This wall of an upright vacuum chamber surrounds a pail up to 350 mm wide and 380 mm high, in resin vapour, and must bear 0.13 MPa from outside, 17.5 kN on its rim and a 400 N lift at a handle on either side. Heights being from its foot, it takes a floor disc 417.4 mm across and 5 mm thick with its top at 10 mm, a lamp hoop 413.7 mm across from 405 to 435 mm, the handles at 422 mm, and sockets of 24.5 mm diameter on the left at 60 mm and 18 mm at the back at 420 mm. A loose lid seals on the rim with a rubber gasket, 450 mm outside and 392 mm inside; lid and fittings add 105 mm to a closed height of at most 650 mm, the other parts weigh 17 kg of the 50 kg allowed, and 300 are made a year.

Outside pressure asks little of a round wall: in 426 x 6 mm steel pipe the hoop stress is 0.13 x 213 / 6 = 4.6 MPa. A thin tube buckles before it yields, but even a long one without help from its ends would stand 2 x 210000 / 0.91 x (6 / 420)^3 = 1.3 MPa, ten times the load. I therefore saw stock pipe to length, which saves rolling and welding a sheet. At 28 kg it fits the mass limit.

The 6 mm is needed for machining. The rim is rounded by 2 mm on both edges, so that it doesn't cut the gasket, and still keeps a 2 mm flat. At the foot, a register 418 mm across and 10 mm high is turned 2 mm deep and leaves 4 mm of wall. Air pushes the floor up against its shoulder, so the floor's welds don't carry the 17.5 kN alone. The 5 mm left below the floor is room for weld stitches that stay clear of the bench.

The height of 456 mm puts the rim 21 mm above the lamp hoop. The two socket holes, 25 and 18.5 mm, are drilled 0.5 mm over their spigots, so the sockets drop in for welding.

CAD program (build123d, mm):

```python
"""Shell."""

from build123d import *

SHELL_D, WALL, SHELL_H, RIM_R = 426, 6, 456, 2
BORE = SHELL_D - 2 * WALL
REGISTER_D = 418
FLOOR_Z = 10
PORT_Z, LED_Z = 60, 420  # the light's port is at the back
SOCKET_HOLE = 18.5
BOSS_HOLE = 25
UP = (Align.CENTER, Align.CENTER, Align.MIN)


def ring(d, bore, height):
    with BuildPart() as part:
        Cylinder(d / 2, height, align=UP)
        if bore:
            Hole(bore / 2)
    return part.part


with BuildPart() as shell:
    add(ring(SHELL_D, BORE, SHELL_H))
    fillet(shell.edges().group_by(Axis.Z)[-1], RIM_R)
    fillet(shell.edges().group_by(Axis.Z)[0].sort_by(SortBy.RADIUS)[-1], RIM_R)
    Cylinder(REGISTER_D / 2, FLOOR_Z, align=UP, mode=Mode.SUBTRACT)
    for way, z, d in (((-1, 0, 0), PORT_Z, BOSS_HOLE), ((0, 1, 0), LED_Z, SOCKET_HOLE)):
        with BuildSketch(Plane((0, 0, z), z_dir=way)):
            Circle(d / 2)
        extrude(amount=SHELL_D, mode=Mode.SUBTRACT)

result = shell.part
```
